- Hides the fan and the 500 W heater at the back of an incubator's chamber, and makes the duct in which air is blown down and out under the flask tray. Fingers must not get in.
- Datum: floor, centre line and back wall of the chamber, which is 473.4 mm wide and 493 mm high inside.
- Four M4 posts end 31 mm before the back wall, at ±220, heights 56 and 480. The swinging tray comes to 43 mm from that wall.
- Impeller: centre at height 405, eye 92 mm across, front 27 mm from the back wall.
- It carries a heat shield 470 mm wide at heights 82 to 252, its front 27 mm from the back wall, and a louvred cover plate of 200 × 143 mm, 19 mm before the sheet, on two M3 posts at ±87, height 405.
- Sensor leads pass a 14 mm grommet at −200, height 477. Their clip takes a 3.5 mm tapping screw at −159, height 450.
- Damp air to 60 °C; 400 needed yearly.

Air must pass this sheet at two places and fingers at none.

- **Sheet:** 1 mm stainless 304, laser-cut and bent, since it stands in warm, damp air. It measures 472 × 490.5 mm, so it slips between the walls with 0.7 mm at each side.
- **Inlet:** nine level slots fill a 96 mm circle before the impeller's 92 mm eye.
- **Outlet:** 29 upright slots of 32 mm stand in a row just above the floor, so the air leaves under the tray. Together they open about 6,200 mm², against 4,900 mm² at the inlet, so the outlet is not the bottleneck.
- **Slot width:** 7 mm throughout, too narrow for a finger to pass. A fingertip can still dip in by some millimetres, and the impeller turns only 4 mm behind the inlet, even with the lid open. The fan must never run without the cover plate, yet that doesn't keep fingers out: it is open all round, a finger fits its 19 mm gap, and the nearest slot is 28 mm from its edge. So the inlet misses the brief. ISO 13857 wants 20 mm between a 7 mm slot and the danger, but only 2 mm for a 4 mm slot, and from the sheet's front to the impeller there are 5 mm. The inlet must therefore change to fifteen slots of 4 mm at a pitch of 6 mm, each broken by a 4 mm bridge in the middle, which keeps the strips between them stiff. They open about 4,400 mm². The outlet's slots may stay, as nothing turns behind them.
- **Sides:** both are bent back, 20 mm deep. They stiffen the tall sheet, and the heat shield is spot-welded between them.
- **Holes:** four of 5 mm give the M4 screws play to find the posts. Two of 4.2 mm take pressed-in standoffs for the cover plate.

The part in build123d (millimetres):

```python
"""Baffle. The chamber's floor is at z = 178, its centre line at x = 0 and its back wall at y = 512; y runs towards that wall."""

from math import sqrt
from build123d import *

X, Y, Z = Vector(1, 0, 0), Vector(0, 1, 0), Vector(0, 0, 1)
PILOT = {3.5: 2.7, 4.2: 3.3}
CLINCH_HOLE = {3: 4.2, 5: 6.4}


def on(point, normal=Z):
    """The place of a screw whose head bears at point and looks along normal."""
    return Plane(origin=point, z_dir=normal).location


def grid(xs, ys):
    return [(x, y) for y in ys for x in xs]


def both(v):
    return -v, v


LINER_T = 1
LINER_X = 236.7
DECK_Z = 177
BAFFLE_Y = 480
BACK_Y = 513
FLOOR_Z = DECK_Z + LINER_T
BAFFLE_X, BAFFLE_Z, BAFFLE_FLANGE, BAFFLE_POSTS = LINER_X - 0.7, (FLOOR_Z + 2, 670.5), 20, grid(both(220), (234, 658))
AIR_Z = 583
AIR_SCREW_X = 87
CLIP = Plane((-169, BAFFLE_Y, 628), X, -Y)
CLIP_REACH = 10
GROMMET_HOLE, LEAD_X, LEAD_Z, WELL = 14, -200, 655, (220, 35)
GROMMETS = [on((LEAD_X, y, LEAD_Z), Y) for y in (BAFFLE_Y, BACK_Y - LINER_T)] + [on((*WELL, DECK_Z))]


def holes(places, d, depth=5):
    with Locations(*places):
        Hole(d / 2, depth)


def beside(points, d):
    """The corners of a run of lines, moved d to its left."""
    points = [Vector(*p) for p in points]
    ways = [(b - a).normalized() for a, b in zip(points, points[1:])]
    return [p + Z.cross(u + v) * d / (1 + u.dot(v)) for p, u, v in zip(points, ways[:1] + ways, ways + ways[-1:])]


def bent(points, t, r=None):
    """The section of a bent sheet that follows points, with its thickness to their left."""
    near, far, r = beside(points, 0), beside(points, t), r or t
    with BuildSketch() as section:
        Polygon(*near, *far[::-1], align=None)
        for a, b, c, twin in zip(near, near[1:], near[2:], far[1:]):
            outer, inner = (b, twin) if (b - a).cross(c - b).Z > 0 else (twin, b)
            fillet(section.vertices().sort_by_distance(inner)[0], r)
            fillet(section.vertices().sort_by_distance(outer)[0], r + t)
    return section.sketch


def channel(half, y, high):
    """Adds a sheet across the duct, with its edges bent back."""
    with BuildPart() as sheet:
        with BuildSketch():
            add(bent([(-half, BAFFLE_Y + BAFFLE_FLANGE), (-half, y), (half, y), (half, BAFFLE_Y + BAFFLE_FLANGE)], LINER_T))
        extrude(amount=high[1] - high[0])
    add(Pos(Z=high[0]) * sheet.part)


with BuildPart() as baffle:
    channel(BAFFLE_X, BAFFLE_Y, BAFFLE_Z)
    with BuildSketch(Plane.XZ.offset(-BAFFLE_Y)):  # inlet and outlet of the duct, too narrow for a finger, but not for its tip
        with Locations((0, FLOOR_Z + 24)), GridLocations(12, 0, 29, 1):
            SlotOverall(32, 7, rotation=90)
        for z in range(-40, 41, 10):
            with Locations((0, AIR_Z + z)):
                SlotOverall(2 * round(sqrt(48 ** 2 - z ** 2)), 7)
    extrude(amount=-LINER_T, mode=Mode.SUBTRACT)
    holes([on((x, BAFFLE_Y, z), Y) for x, z in BAFFLE_POSTS], 5)
    holes([on((x, BAFFLE_Y, AIR_Z), Y) for x in both(AIR_SCREW_X)], CLINCH_HOLE[3])
    holes(GROMMETS[:1], GROMMET_HOLE)
    holes([CLIP * Pos(CLIP_REACH, 0)], PILOT[3.5])

result = baffle.part
```
